- This loose ring makes two metal seals when a tube fitting is tightened: one to the fitting's body, one to the tube.
- Tube: annealed 316, 12.7 ±0.13 mm outside; it must slide through first.
- Positions are from the body's end face, inward negative.
- Body seat: a cone at 20° to the axis, 16.0 mm across at 0, narrowing to 12.9 mm at -4.3.
- Behind it, a hard gripping ring with a 13.5 mm nose, flank at 40° to the axis, starts with its tip at +3.9. This part must turn that nose inward onto the tube.
- Around its tail: a nut chamber of 17.1 mm. The tail lifts as the front closes.
- Load and motion: up to 26 kN from behind, about 1 mm of advance.
- Helium leak 1e-8 std cm³/s at most; wetted by gas or water.
- 10,000 a year, replaced with each new tube.

Sealing takes metal that beds into its seat, so I turn this from 316 round bar and leave the surface unhardened. The bar itself must be strain-hardened (ASTM A479, level 2, yield 515 MPa): 26 kN puts 303 MPa on even the thickest section, 85.7 mm², and annealed bar yields at about 205 MPa.

The flank is 12° against the seat's 20°. Only the nose touches at first, on a 14.0 mm circle, so the force stays on a narrow band and drives the nose inward. Its R0.3 edge burnishes the seat instead of scraping it.

The 12.9 mm bore passes the largest tube, 12.83 mm, and its nose edge is eased to 13.0 mm. At the rear a 45° cone opens to 15.0 mm. It is steeper than the gripping ring's 40° flank, so that ring's tip touches first and is turned in.

A length of 7.6 mm spans from seat to gripping ring. The 16.6 mm tail leaves 0.25 mm a side in the chamber to lift.

Both cones, nose and bore are finished in one chucking, to Ra 0.4 µm where they seal. The parting blade cuts only the tail's flat rim.

The part in CadQuery (millimetres):

```python
"""Front ferrule. z runs from its nose to its tail; finger-tight, the nose lies at -3.0 from the body's end face."""

from math import radians, tan
import cadquery as cq


def cone_length(small, large, angle):
    """Length of a cone between two diameters; angles are measured from the axis."""
    return (large - small) / 2 / tan(radians(angle))


TUBE_D = 12.7  # annealed 1/2 inch tube, ASTM A269, within 0.13
TUBE_BORE = TUBE_D + 0.2  # this ring's bore, clear of the largest tube
FRONT_L, FRONT_NOSE_D, FRONT_ANGLE = 7.6, 13.9, 12  # slimmer than the seat, so the nose seals first
NOSE_R = 0.3  # burnishes the seat
EASE_D, EASE_L = 13.0, 0.15  # the bore's edge at the nose
TAIL_D = 16.6  # leaves the tail room to lift in the nut
CAM_D, CAM_ANGLE = 15.0, 45  # rear cone that closes the gripping ring
FRONT_CONE_TO = cone_length(FRONT_NOSE_D, TAIL_D, FRONT_ANGLE)
CAM_FROM = FRONT_L - cone_length(TUBE_BORE, CAM_D, CAM_ANGLE)


def half_section(*corners):
    """The outline of a turned feature, from (diameter, z) corners."""
    return cq.Workplane("XZ").polyline([(d / 2, z) for d, z in corners]).close()


ferrule = (
    half_section((EASE_D, 0), (FRONT_NOSE_D, 0), (TAIL_D, FRONT_CONE_TO), (TAIL_D, FRONT_L),
                 (CAM_D, FRONT_L), (TUBE_BORE, CAM_FROM), (TUBE_BORE, EASE_L))
    .revolve(360, (0, 0, 0), (0, 1, 0))
    .faces("<Z").edges(cq.selectors.RadiusNthSelector(-1)).fillet(NOSE_R)
)

result = ferrule
```
